At each end of a robot track two buffers catch a runaway carriage. This part holds one buffer on the beam.

- The beam's guide face is flat, with a 12 mm steel wall. It looks up, sideways or down, depending on the track, and is called the beam's top here. It has two M12 threads, 14 and 36 mm from the beam's end, in line with the travel.
- The buffer is 50 × 50 mm across, with an M12 stud 14 mm long. Its axis lies 25 mm above the beam's top and points along the travel, inward.
- The buffer pushes outward with up to 18 kN, seldom.
- The carriage's plate never gets past the buffer, but its motor does, 130 mm above the beam's top. The motor's two cables hang lower, down to 24 mm above the beam's top, and cross the line of the block and buffer.
- Dry hall, 480 a year. The part must come off with the buffer when that is replaced.

The push acts 25 mm above the beam, so it tips the block about its outer edge with 18 kN × 25 mm = 450 N m. The inner screw takes most of that: 450,000 × 36 / (14² + 36²) = 10.9 kN, which an M12 carries easily.

A solid piece of 50 × 50 mild steel bar does the job. It backs the buffer's whole face, and sawing and drilling are all it needs. Two 13.5 mm holes run down through it for long M12 screws.

The length of 60 mm comes from the stud. Its threaded hole is 16 mm deep from the inner face and ends at 44 mm, just short of the inner screw's hole, which reaches 42.75 mm. The drill's point runs 3 mm further and breaks into that hole, which does no harm: the stud itself ends at 46 mm. A block 4 mm shorter would bring the stud up against the screw. Black paint is enough in a dry hall.

The motor's cables have to make way for the block. They hang down to 24 mm above the beam's top, and block and buffer stand 50 mm high, so at the motor's end of the track the cables run into them by 26 mm. A lower block wouldn't back the buffer's whole face, and the buffer would still be in the way. The cables' designer is therefore asked, before the track is built, to lead them up beside the beam and hold them at least 70 mm above its top where they cross it. That clears the screws' heads, at 62 mm, by 8 mm, and the motor at 130 mm leaves room for it.

The part in CadQuery (millimetres):

```python
"""Stop block. Screwed to the guide face at the beam's end; X runs inward, the buffer sits in its inner face."""

import cadquery as cq

STOP_L, STOP_W, STOP_H = 60, 50, 50
STOP_HOLES = (14, 36)  # from the block's outer end

result = (
    cq.Workplane("XY")
    .box(STOP_L, STOP_W, STOP_H)
    .translate((STOP_L / 2, 0, STOP_H / 2))
    .faces(">Z")
    .workplane(origin=(0, 0, STOP_H))
    .pushPoints([(x, 0) for x in STOP_HOLES])
    .hole(2 * 6.75)
    .faces(">X")
    .workplane(origin=(STOP_L, 0, STOP_H / 2))
    .hole(2 * 6, 16)
)
```
